A flight controller board, 1.0 mm thick and about 3 g, has four 4.0 mm holes and must float on 3 mm posts, so that its gyro is shielded from motors turning at up to 40,000 rpm; one of these parts sits in each hole. Measured up from the seat at the foot of the post, the board's underside lies at 1.6 mm, and a soft sleeve, 2.8 mm tall when free, stands on top of this part under a second board that is clamped at 6.4 mm. A crash of fifty times gravity puts about 1 N on each, the second board's share included, the air around it is warmed by power electronics, and a year's production takes 80,000.

Silicone suits this job because it is soft and keeps its spring when warm. The board sits in a waist 4 mm across and 1.0 mm tall, between shoulders of 5 mm that overlap it by 0.5 mm all round. That holds the board, yet the part can still be pulled through the hole: its outer edges are rounded by 0.5 mm, which brings each end down to the hole's own 4 mm.

The foot is 1.6 mm and the head 1.4 mm, 4.0 mm in all. With the 2.8 mm sleeve this makes 6.8 mm in a 6.4 mm space, so the two share 0.4 mm of squeeze and can't rattle. The 3 mm bore has small chamfers to find the post.

The waist is an undercut, so the mould splits along the axis, round a pin that forms the bore.

The model, in OpenSCAD:

```openscad
// Damper.

$fn = 96;

POST_D = 3;
DAMPER_D = 5;
DAMPER_WAIST = 4;
DAMPER_FOOT = 1.6;
DAMPER_HEAD = 1.4;
BOARD_T = 1.0;
RIM_R = 0.5;
BORE_CHAMFER = 0.2;

height = DAMPER_FOOT + BOARD_T + DAMPER_HEAD;

// quarter circle about c, counterclockwise from angle a
function quarter(c, r, a) =
    [for (i = [0 : $fn / 4]) c + r * [cos(a + i * 360 / $fn), sin(a + i * 360 / $fn)]];

module half() {
    rim_x = DAMPER_D / 2 - RIM_R;
    polygon(concat(
        [[POST_D / 2 + BORE_CHAMFER, 0]],
        quarter([rim_x, RIM_R], RIM_R, -90),
        // the board sits in this waist
        [
            [DAMPER_D / 2, DAMPER_FOOT],
            [DAMPER_WAIST / 2, DAMPER_FOOT],
            [DAMPER_WAIST / 2, DAMPER_FOOT + BOARD_T],
            [DAMPER_D / 2, DAMPER_FOOT + BOARD_T]
        ],
        quarter([rim_x, height - RIM_R], RIM_R, 0),
        [
            [POST_D / 2 + BORE_CHAMFER, height],
            [POST_D / 2, height - BORE_CHAMFER],
            [POST_D / 2, BORE_CHAMFER]
        ]
    ));
}

rotate_extrude() half();
```
